- Spacer that ties two parallel arms of a pipe crawler into a stiff frame.
- The arms' inner faces must stand 114 mm apart. Each arm is 12.7 mm thick and has a 5.2 mm hole for the rod's end.
- Another rod may run parallel, 30 mm away.
- Some rods carry snap-on cable clips made for 11 mm.
- People grab it: allow 250 N across its middle.
- It is used outdoors, and every gram is lifted by hand.
- 360 a year.

The clips ask for 11 mm, so I take 11.1 mm bar and leave its diameter as it comes. Only the ends are turned.

Each end steps down to an M5 stud. The two shoulders stand 114 mm apart and set the arms' spacing; a nut outside each arm clamps it against its shoulder. The stud is 18 mm long: 12.7 mm pass the arm and 5.3 mm remain for a dome nut, which covers the tip.

With 250 N at mid-span and free ends, bending is 7.1 N m over 135 mm³, or 53 MPa. The body could be a softer alloy, but the thin M5 studs carry the clamping force of the nuts, so I choose 7075-T6. It weighs about a third of steel.

The rod is anodised with its threads masked, so the nuts still run freely. Both ends are alike, and it can't be fitted the wrong way round.

CAD program (FreeCAD, mm):

```python
"""Cross rod."""

import FreeCAD as App
import Part
from FreeCAD import Vector

ARM_Y = 57
ROD_D = 11.112
ROD_STUD = 18


def turned(profile):
    """A body of revolution about z through the points (r, z)."""
    points = [Vector(r, 0, z) for r, z in profile]
    face = Part.Face(Part.makePolygon(points + points[:1]))
    return face.revolve(Vector(0, 0, 0), Vector(0, 0, 1), 360)


ROD_END = [(0, ARM_Y + ROD_STUD), (1.9, ARM_Y + ROD_STUD), (2.5, ARM_Y + ROD_STUD - 0.6), (2.5, ARM_Y), (ROD_D / 2 - 0.4, ARM_Y), (ROD_D / 2, ARM_Y - 0.4)]


def make_cross_rod():
    return turned([*ROD_END, *((r, -z) for r, z in reversed(ROD_END))])


result = make_cross_rod()
Part.show(result)
```
